The links between a motor's coils must lie in fixed places behind the winding, apart from one another. The datum is the end insulator's top face, with +x through a slot.
- The insulator's inner lip has an inside radius of 35.8 mm. A 0.6 mm bead on it has its underside 6.8 mm down. The lip is open over each slot (0°, 60° and so on), about 10.3 mm wide at the top and narrowing by 1° a side.
- Links are 1.6 mm across and sleeved. Four, already attached at both ends, run 60° to 180°, 180° to 300°, 120° to 240° and 180° to 240°. A fifth runs from the socket, 20° to 120°, and is soldered there last.
- A 5.4 × 14 mm socket stands at x = 41.7 on two 1.85 mm pegs, 9 mm apart, with solder tags toward the axis.
- Room: radius 33.6 to 46.8, and 3.8 mm above the datum.
- 120 °C; no tools to fit it. 5,000 a year.

No two links that overlap may share a track, so the ring has three channels, at radii 38.6, 41.5 and 44.4 mm. Each is 1.9 mm wide for the 1.6 mm sleeve, with 1 mm walls. On a 1.2 mm base the walls bring the height to 2.9 mm, within the 3.8 mm allowed.

Four of the links can't be threaded through holes, as both their ends are attached. Notches over the slots are therefore open to the ring's edge, and the wire is laid in from the side. That works for three of them. The link from 180° to 240° goes down outside the ring at 180° and inside it at 240°, so with both ends attached it can't get over a closed ring. A slit at 180° therefore opens the ring from its bore to the notch there, 1.9 mm wide for the 1.6 mm sleeve. This link is laid first, while the ring is still held above the insulator: its leg at 180° slips out through the slit. The link from 120° to 240° comes after it, and crosses the slit in the inner channel.

PA6-GF30 V0, moulded, stands the heat and gives springy hooks. Three of them, 4 mm wide and 1 mm thick, reach under the bead. They bend 0.45 mm on the way, a strain of about 1.5 × 1 × 0.45 / 7² = 1.4 %. Windows above the barbs let the mould form them without slides. Three noses in the lip's gaps stop the ring from turning. The slit parts the one at 180° into halves 4.1 mm wide, which the lip's gap keeps from spreading. One end of the open ring is 90° from the nearest hook, but it can lift by only 3.8 − 2.9 = 0.9 mm, so its half of the nose, 2.5 mm deep, stays in the gap. The channel walls break off at +x, where two 2 mm holes take the socket's pegs.

The part in FreeCAD (millimetres):

```python
"""Guide ring. It lies on the rear insulator at z = 0, and carries the links between the coils and the winding's socket."""

import math
import FreeCAD as App
import Part
from FreeCAD import Vector

CAP_H = 9.7
CAP_R = 46.8
CAP_MOUTH = 10
LIP_R = 35.8
CAP_DRAFT = 1
BEAD, BEAD_FOOT = 0.6, 2.9  # catch for the guide ring
HOOKS, HOOK_W, HOOK_T, HOOK_L = 3, 4, 1, 7.7
HOOK_PLAY, CATCH_PLAY = 0.1, 0.25  # beside the bead, and under it
BARB, BARB_LAND, BARB_WINDOW = 0.55, 0.3, 1.2
HOOK_R, CATCH = LIP_R - BEAD - HOOK_PLAY, BEAD_FOOT - CAP_H - CATCH_PLAY
RING_R, RING_T = HOOK_R - HOOK_T, 1.2
TRACK_W, TRACK_WALL, TRACK_H = 1.9, 1, 1.7  # the channels, which links that don't overlap may share
INNER_TRACK, MIDDLE_TRACK, OUTER_TRACK = (38.6 + k * (TRACK_W + TRACK_WALL) for k in range(3))
RING_OUT_R = OUTER_TRACK + TRACK_W / 2 + TRACK_WALL
RING_NOTCH_W, RING_NOSE_L, RING_NOSE_PLAY = 12, 2.5, 0.2
INNER_NOTCHES, OUTER_NOTCHES = (120, 240), (60, 180, 300)  # over these slots
SOCKET_X = 41.7
SOCKET_W = 5.4
SOCKET_L = 14
SOCKET_WALL = 0.8
SOCKET_PEG_D = 2
SOCKET_PEG_SPAN = 9
SOCKET_PLAY = 0.3


def lean(depth, draft):
    """How far a drafted wall moves over its depth."""
    return depth * math.tan(math.radians(draft))


def ring(outside, bore, thickness):
    return Part.makeCylinder(outside / 2, thickness).cut(Part.makeCylinder(bore / 2, thickness))


def barb_windows():
    """They let the mould form the barbs of the guide ring's hooks."""
    points = [(HOOK_R, CATCH), (HOOK_R + BARB + 0.2, CATCH), (HOOK_R + BARB_WINDOW, RING_T), (HOOK_R - 0.08, RING_T)]
    return [hook_prism(k, points, HOOK_W + 1) for k in range(HOOKS)]


def hook_prism(k, points, width):
    """A profile of (radius, z) points, as wide as given, at the place of hook k."""
    corners = [Vector(r, -width / 2, z) for r, z in points]
    prism = Part.Face(Part.makePolygon(corners + corners[:1])).extrude(Vector(0, width, 0))
    return prism.rotated(Vector(0, 0, 0), Vector(0, 0, 1), 90 + k * 360 / HOOKS)


def rounded_block(x, z, length, width, height, radius, angle=0):
    """A block from x outwards, with rounded upright edges, turned about the ring's axis."""
    block = Part.makeBox(length, width, height, Vector(x, -width / 2, z))
    block = block.makeFillet(radius, [e for e in block.Edges if e.BoundBox.ZLength > height / 2])
    return block.rotated(Vector(0, 0, 0), Vector(0, 0, 1), angle)


nose = CAP_MOUTH + 2 * lean(CAP_H - RING_NOSE_L, CAP_DRAFT) - RING_NOSE_PLAY

# three channels, with a gap for the socket
channels = ring(2 * RING_OUT_R, 2 * (INNER_TRACK - TRACK_W / 2 - TRACK_WALL), TRACK_H)
for track in (OUTER_TRACK, MIDDLE_TRACK, INNER_TRACK):
    channels = channels.cut(ring(2 * track + TRACK_W, 2 * track - TRACK_W, TRACK_H))
gap_w = SOCKET_L + 2 * SOCKET_PLAY
channels = channels.cut(Part.makeBox(SOCKET_X / 2, gap_w, TRACK_H, Vector(SOCKET_X * 3 / 4, -gap_w / 2, 0)))
channels.translate(Vector(0, 0, RING_T))
guide = ring(2 * RING_OUT_R, 2 * RING_R, RING_T).fuse(channels)

hook = [(RING_R, 0), (RING_R + 0.1, -HOOK_L), (HOOK_R + BARB / 2, -HOOK_L), (HOOK_R + BARB, CATCH - BARB_LAND),
        (HOOK_R + BARB, CATCH), (HOOK_R, CATCH), (HOOK_R, 0)]
guide = guide.fuse([hook_prism(k, hook, HOOK_W) for k in range(HOOKS)])
guide = guide.cut(barb_windows())

# noses clock it in the gaps of the insulator's lip
guide = guide.fuse([rounded_block(LIP_R - RING_T / 2, -RING_NOSE_L, RING_T, nose, RING_NOSE_L, RING_T / 3, slot)
                    for slot in OUTER_NOTCHES])

# notches, open to the edge, so that the uncut links are laid in from the side
height = RING_T + TRACK_H
notches = []
for slots, start in ((INNER_NOTCHES, MIDDLE_TRACK + TRACK_W / 3 - CAP_R / 3), (OUTER_NOTCHES, MIDDLE_TRACK - TRACK_W / 3)):
    for slot in slots:
        notches.append(rounded_block(start, 0, CAP_R / 3, RING_NOTCH_W, height, TRACK_W, slot))
notches.append(rounded_block(SOCKET_X - SOCKET_W / 2 - CAP_R / 3, 0, CAP_R / 3, SOCKET_L - SOCKET_WALL, height, TRACK_W / 2))
for y in (-SOCKET_PEG_SPAN / 2, SOCKET_PEG_SPAN / 2):
    notches.append(Part.makeCylinder(SOCKET_PEG_D / 2, height, Vector(SOCKET_X, y, 0)))
guide = guide.cut(notches)

# a slit from the bore to the notch at 180 degrees, for the link that passes outside the ring there and inside it at its other end
guide = guide.cut(Part.makeBox(CAP_R / 3, TRACK_W, RING_NOSE_L + height, Vector(-MIDDLE_TRACK, -TRACK_W / 2, -RING_NOSE_L)))

result = guide.removeSplitter()
Part.show(result)
```
